Seventy-four of these pieces, side by side, form the honeycomb that holds the two steel faces of an optical table's top 56 mm apart, which comes to 22,200 a year. The rows run across the table, 15 mm apart, between wall linings 922 mm apart; each must meet the next on flat faces for gluing and form upright cells 30 mm across, and its edges are glued to a 12 mm plate above and a 3 mm sheet below. Over a spring the core takes 2,700 N on a disc 168 mm across, or 0.12 MPa, and the finished core should weigh between 180 and 320 kg/m³ in a dry, closed space.

At 22,200 a year the strip has to come quickly off a coil, so it is sheared from galvanised foil and crimped in a toothed die. One inside bend radius of 0.8 mm and flanks at 60° keep all the teeth alike. The zinc protects the foil without another coat.

The strip is a row of half hexagons, 918 mm long and 15 mm deep. Turned over, the same strip meets its neighbour flat to flat and closes the cells, so one die makes the whole core. Each flat, except the shorter ones at the ends, gives the glue about 16 x 56 mm.

Each 26 mm of length uses 34.4 mm of 0.4 mm foil, so the core weighs 34.4 x 0.4 / (26 x 15) x 7,850 = 277 kg/m³.

The cells stand upright and load the foil along its 56 mm height. Over a spring it sees 0.12 / 0.035 = 3.4 MPa, while its flats would buckle only near 4 x 190,000 x (0.4 / 17.6)² = 390 MPa.

The part in CadQuery (millimetres):

```python
"""Core strip."""

from math import radians, tan
import cadquery as cq

LENGTH, WIDTH, HEIGHT, TOP_T = 1250, 950, 800, 145
UNDER = HEIGHT - TOP_T
SKIN_T = 3.9
BOTTOM_T = 5
WALL_IN, WALL_T, LINER_T, LINER_GAP = 2, 2, 10, 2  # a board lines each wall
INNER_L, INNER_W = (size - 2 * (WALL_IN + WALL_T + LINER_T) for size in (LENGTH, WIDTH))
PLATE_W = INNER_W - 2 * LINER_GAP
UPPER_T, CORE_SKIN_T, DAMPING_T, DAMPING_SHEETS, PLATE_T = 12, 3, 10, 2, 15
HOLE_DEPTH = 22.5
CUP_WALL = 1.5
CUP_DEPTH = HOLE_DEPTH - SKIN_T
CUP_H = CUP_DEPTH + CUP_WALL
Z_SKIN, Z_WALL = HEIGHT - SKIN_T, UNDER + BOTTOM_T
Z_UPPER, Z_PLATE = Z_SKIN - CUP_H - UPPER_T, Z_WALL + DAMPING_T
Z_CORE_SKIN = Z_PLATE + PLATE_T + DAMPING_SHEETS * DAMPING_T
Z_CORE = Z_CORE_SKIN + CORE_SKIN_T
CORE_H = round(Z_UPPER - Z_CORE, 1)
STRIP_D = 15
FLANK_PITCH = 26
FLANKS = 35
FOIL_T = 0.4
FOIL_R = 0.8


def core_corners():
    """Corners of the foil's middle line: a row of half hexagons."""
    swing = (STRIP_D - FOIL_T) / 2
    run = swing / tan(radians(60))
    bends = [((k - FLANKS // 2) * FLANK_PITCH + side * run, side * swing * (-1) ** k) for k in range(FLANKS) for side in (-1, 1)]
    return [(-PLATE_W / 2, bends[0][1]), *bends, (PLATE_W / 2, bends[-1][1])]


def bend_arcs(offset):
    """Start and end of each bend's arc, on the foil's face at this offset from the middle line."""
    setback = (FOIL_R + FOIL_T / 2) * tan(radians(60 / 2))
    corners = [cq.Vector(x, y) for x, y in core_corners()]
    arcs = []
    for before, corner, after in zip(corners, corners[1:], corners[2:]):
        d1, d2 = (corner - before).normalized(), (after - corner).normalized()
        start = corner - d1 * setback + cq.Vector(-d1.y, d1.x) * offset
        end = corner + d2 * setback + cq.Vector(-d2.y, d2.x) * offset
        arcs.append(((start.x, start.y), (end.x, end.y)))
    return arcs


(x_first, y_first), *_, (x_last, y_last) = core_corners()

strip = cq.Workplane("XY", origin=(0, 0, -CORE_H / 2)).moveTo(x_first, y_first + FOIL_T / 2)
for start, end in bend_arcs(FOIL_T / 2):
    strip = strip.lineTo(*start).tangentArcPoint(end, relative=False)
strip = strip.lineTo(x_last, y_last + FOIL_T / 2).lineTo(x_last, y_last - FOIL_T / 2)
for start, end in reversed(bend_arcs(-FOIL_T / 2)):
    strip = strip.lineTo(*end).tangentArcPoint(start, relative=False)
strip = strip.lineTo(x_first, y_first - FOIL_T / 2).close().extrude(CORE_H)

result = strip
```
